This part holds the moving pieces of a washer pump's relief valve, so that they go into the pump as one cartridge. Depths are from the pump's outer face.

- Pump bore: M17 × 1 from 7.5 to 17 mm, 15 mm wide to 28.3, 14 mm wide to a floor at 35.
- Pump pressure, up to 22 MPa, fills the bore's inner end. Relieved water must leave through a port in the bore's wall at 26 mm. Neither may leak out or into the other.
- Valve seat: 8.43 mm outside, from 30.3 mm depth to the floor, held against it.
- Piston: 4.46 mm stem with its own O-ring, and a 6 mm head that carries the valve's 3.5 mm ball and must stop at 24.5 mm.
- Spring: 8.6 mm, with a 9 mm washer whose inner face is at 19.3 mm. Its M12 × 1 adjuster screws in from outside and stops on this part at 5.8 mm.
- Made 100,000 times a year.

Threads inside and out, several steps and constant water suit brass C360, turned from bar. The seat's and the piston's bores are cut in one chucking, so the ball meets its seat squarely.

A wall from 19.8 to 24.5 mm divides the part. Outside it is the dry spring room, 11 mm wide behind the M12 thread. Inside it is the water room, 6.8 mm wide. The wall's 4.5 mm bore guides and seals the piston, and its inner face stops the piston's head.

Relieved water leaves by a 2.5 mm cross hole into a 12.6 mm waist, which faces the pump's port at any angle of the thread. An O-ring on each side of the waist keeps this water from the pump pressure and from the outside; both are squeezed by 20%.

The seat is pressed into an 8.4 mm bore. At proof the water pushes out with up to 22 × 154 mm² = 3.4 kN, about 46 MPa where the cross hole weakens the waist. Two crossed slots take a tubular key.

The part in CadQuery (millimetres):

```python
"""Unloader guide."""

from math import radians, tan
import cadquery as cq

SHORT_LEAD = (0.6, 30)
FINE = 1  # pitch of both threads, M17 and M12
GUIDE_THREAD = 17
GUIDE_Z = 5.8
GUIDE_WALL = (19.8, 24.5)
SEAT_Z = 30.3
GUIDE_END = 32.8
STEM_D = 4.5
PISTON_D = 6
SEAT_OD = 8.4
ADJUSTER_THREAD = 12
ADJUSTER_L = 12
GUIDE = [(GUIDE_THREAD - 1.2, GUIDE_Z), (GUIDE_THREAD, GUIDE_Z + 0.6), (GUIDE_THREAD, 14.5), (14.9, 15.5), (14.9, 24), (13.95, 24.5), (13.95, GUIDE_END - 0.2), (13.6, GUIDE_END)]
GUIDE_GROOVE, GUIDE_WAIST, BYPASS_GROOVE = (13.4, 20.8, 22.2), (12.6, 24.5, 28.5), (11.6, 30, 32)
GUIDE_SPRING_BORE = [(ADJUSTER_THREAD, ADJUSTER_L + 2.5 - GUIDE_Z), (ADJUSTER_THREAD - FINE, GUIDE_WALL[0] - GUIDE_Z)]
GUIDE_WATER_BORE = [(SEAT_OD, GUIDE_END - SEAT_Z), (PISTON_D + 0.8, GUIDE_END - GUIDE_WALL[1]), (STEM_D, GUIDE_END - GUIDE_WALL[0] + 1)]  # from the inner end
GUIDE_PORT, GUIDE_SLOTS = (2.5, 27), (2.5, 2)  # diameter and z of the cross hole; width and depth of two crossed slots for a tubular key

guide = (
    cq.Workplane("XZ")
    .polyline([(0, GUIDE_Z), *[(d / 2, z) for d, z in GUIDE], (0, GUIDE_END)])
    .close()
    .revolve(360, (0, 0, 0), (0, 1, 0))
)

for d, start, end in (GUIDE_GROOVE, GUIDE_WAIST, BYPASS_GROOVE):
    guide = guide.cut(
        cq.Workplane("XY", origin=(0, 0, start)).circle(GUIDE_THREAD).circle(d / 2).extrude(end - start)
    )

for d, depth in GUIDE_SPRING_BORE:
    guide = guide.cut(cq.Workplane("XY", origin=(0, 0, GUIDE_Z)).circle(d / 2).extrude(depth))

for d, depth in GUIDE_WATER_BORE:
    guide = guide.cut(cq.Workplane("XY", origin=(0, 0, GUIDE_END)).circle(d / 2).extrude(-depth))

# the lead into the stem's bore
wider, angle = SHORT_LEAD
lead = cq.Solid.makeCone(
    (STEM_D + wider) / 2,
    STEM_D / 2,
    wider / 2 / tan(radians(angle)),
    cq.Vector(0, 0, GUIDE_WALL[1]),
    cq.Vector(0, 0, -1),
)
guide = guide.cut(cq.Workplane(obj=lead))

port_d, port_z = GUIDE_PORT
guide = guide.cut(cq.Workplane("YZ", origin=(0, 0, port_z)).circle(port_d / 2).extrude(15, both=True))

slot_width, slot_depth = GUIDE_SLOTS
for length, width in ((GUIDE_THREAD + 1, slot_width), (slot_width, GUIDE_THREAD + 1)):
    guide = guide.cut(cq.Workplane("XY", origin=(0, 0, GUIDE_Z)).box(length, width, 2 * slot_depth))

result = guide
```
